House the drive of a two-jaw gripper. z is the distance from its rear mating plane; x and y are from its axis.

- Two jaws pivot about lines along y at x = ±12, z = 22. Each has a 7 mm journal entering you from both sides. Their arms slide on your flat faces, y = ±17.5. In front of you a blade joins each jaw's two arms, and swings round at 26.4 mm or more from the pivot. A pivot bears up to 25 N.
- Servo, 23.3 x 12.1 x 24.4 mm: output on the right pivot, 6 mm from its rear end, face at y = 9.7. It goes in from behind and is held endwise by the rear part. Peak torque 0.45 N m.
- A circuit board, 34 x 24 x 1 mm, stands at x = -17 to -16, z = 9.5 to 43.5, also from behind.
- The rear part, 49 x 35 mm, meets you at z = 10.5 with a 1.5 mm lip.
- Flat covers, 49 mm wide and ending at z = 46.5 with 8 mm corners, each take a 2 mm screw at x = 0, z = 42.6.

5,000 a year.

Everything enters from behind, so the shell is a box open at z = 10.5, moulded in ABS with 2 mm walls. It follows the covers: 49 mm wide, closed at 46.5 mm, with front corners of 8 mm.

The two faces under the jaws must be flat and parallel, or the arms would bind. Slides form them, so they need no draft, and the same slides make the four pivot holes. These are 7.2 mm, 0.1 mm of play all round. With 25 N shared by two holes, each 7 x 2 mm, the pressure is under 1 MPa.

Ribs from the front wall make the servo's pocket. Its play on each side is 0.1 mm at their roots; their draft widens this to 0.16 mm at the servo's front end, and to 0.38 mm at the tips of the longest ribs. They take the servo's torque on the case, so it needs no screws. Two more ribs, one on each side, are grooved for the board.

Thickened pads behind the cover screws give their threads depth. The rear edge is rebated to 0.95 mm for the lip.

The model, in CadQuery:

```python
"""Gripper shell."""

import math
import cadquery as cq

WALL = 2
DRAFT = 0.6
PLAY = 0.1
LAP, LAP_WALL = 1.5, 0.95  # the lap joint of two shells
PILOT = 1.6
BOSS = 4.4
GAP = 2.5
MICRO = dict(long=23.3, wide=12.1, high=24.4, axis=6, collar=0.8, spline=4.8, teeth=20, reach=3.5, screw=2)
BOARD_L, BOARD_W, BOARD_T = 34, 24, 1
HAND_W, HAND_H, HAND_FRONT, HAND_CORNER = 49, 35, 46.5, 8
HAND_SEAM = GAP + HAND_CORNER
COVER_SCREWS = ((0, 42.6), (10.4, 6.5), (-10.4, 6.5))
JAW_X = 12
JAW_Z = 22
JOURNAL = 7
MICRO_FACE = 9.7
HAND_BOARD = (-17, 0, 26.5)
BACK, FRONT = cq.Plane((0, 0, 0), (-1, 0, 0), (0, 1, 0)), cq.Plane.named("XZ")  # planes that look along +y and -y


def lean(height, angle=DRAFT):
    return abs(height) * math.tan(math.radians(angle))


def rib(x0, x1, y0, y1, z0, z1):
    """A drafted block, full size at z0 and narrower toward z1."""
    root = cq.Plane(((x0 + x1) / 2, (y0 + y1) / 2, z0), (1, 0, 0), (0, 0, z1 - z0))
    return cq.Workplane(root).rect(abs(x1 - x0), abs(y1 - y0)).extrude(abs(z1 - z0), taper=DRAFT)


def peg(d, z0, z1, spots, on):
    """Round bosses of diameter d."""
    return cq.Workplane(on).workplane(offset=z0).pushPoints(spots).circle(d / 2).extrude(z1 - z0)


def rebate(wide, deep, radius, z0, z1):
    """The room for the other shell's lip."""
    return (
        cq.Workplane("XY", origin=(0, 0, z0))
        .rect(wide - 2 * LAP_WALL, deep - 2 * LAP_WALL)
        .extrude(z1 - z0)
        .edges("|Z")
        .fillet(radius - LAP_WALL)
    )


HAND_FACE = HAND_H / 2


def make_gripper_shell():
    front, inner = HAND_FRONT - WALL, HAND_FACE - WALL
    near, far, floor = JAW_X - MICRO["wide"] / 2 - PLAY, JAW_X + MICRO["wide"] / 2 + PLAY, MICRO_FACE - MICRO["high"] - PLAY

    room = rib(WALL - HAND_W / 2, HAND_W / 2 - WALL, -inner, inner, HAND_SEAM, front)
    room = room.edges(">Z and |Y").fillet(HAND_CORNER - WALL)
    for s, seat in ((1, MICRO_FACE + PLAY), (-1, floor)):  # the servo's pocket
        room = (
            room.cut(rib(near - 1.5, near, seat - s * 3, s * HAND_FACE, front + 0.5, 27))
            .cut(rib(near - 1, near + 1.4, seat, s * HAND_FACE, front + 0.5, 27))
            .cut(rib(far - 2, far - 0.5, seat, s * HAND_FACE, front + 0.5, 27))
            .cut(rib(far, HAND_W / 2, seat - s * 5, seat - s * 3.5, front + 0.5, 18))
            .cut(rib(-BOSS / 2, BOSS / 2, s * (inner - 3), s * HAND_FACE, front + 0.5, COVER_SCREWS[0][1] - BOSS / 2))
            .cut(rib(HAND_BOARD[0] - 1.7, HAND_BOARD[0] + BOARD_T + 1.7, s * (BOARD_W / 2 - 1), s * HAND_FACE, front + 0.5, 30))
        )
    room = room.union(
        rib(HAND_BOARD[0] - 0.3, HAND_BOARD[0] + BOARD_T + 0.3, -BOARD_W / 2 - 0.3, BOARD_W / 2 + 0.3, 30, HAND_BOARD[2] + BOARD_L / 2 + PLAY)
    )
    room = room.cut(rib(near + 2, far - 3, -2.7, -1.3, front + 0.5, JAW_Z - MICRO["axis"] + MICRO["long"]))

    taper = lean(HAND_FRONT - HAND_SEAM)
    shell = (
        cq.Workplane(FRONT)
        .polyline([(-HAND_W / 2, HAND_SEAM), (HAND_W / 2, HAND_SEAM), (HAND_W / 2 - taper, HAND_FRONT), (taper - HAND_W / 2, HAND_FRONT)])
        .close()
        .extrude(HAND_FACE, both=True)
        .edges(">Z and |Y")
        .fillet(HAND_CORNER)
        .cut(room)
        .cut(rebate(HAND_W, HAND_H, 1.3, HAND_SEAM, HAND_SEAM + LAP + PLAY))
    )
    for side in (FRONT, BACK):
        shell = shell.cut(peg(JOURNAL + 0.2, inner - 0.4, HAND_FACE, [(JAW_X, JAW_Z), (-JAW_X, JAW_Z)], side))
        shell = shell.cut(peg(PILOT, inner - 3.2, HAND_FACE, COVER_SCREWS[:1], side))
    return shell


result = make_gripper_shell()
```
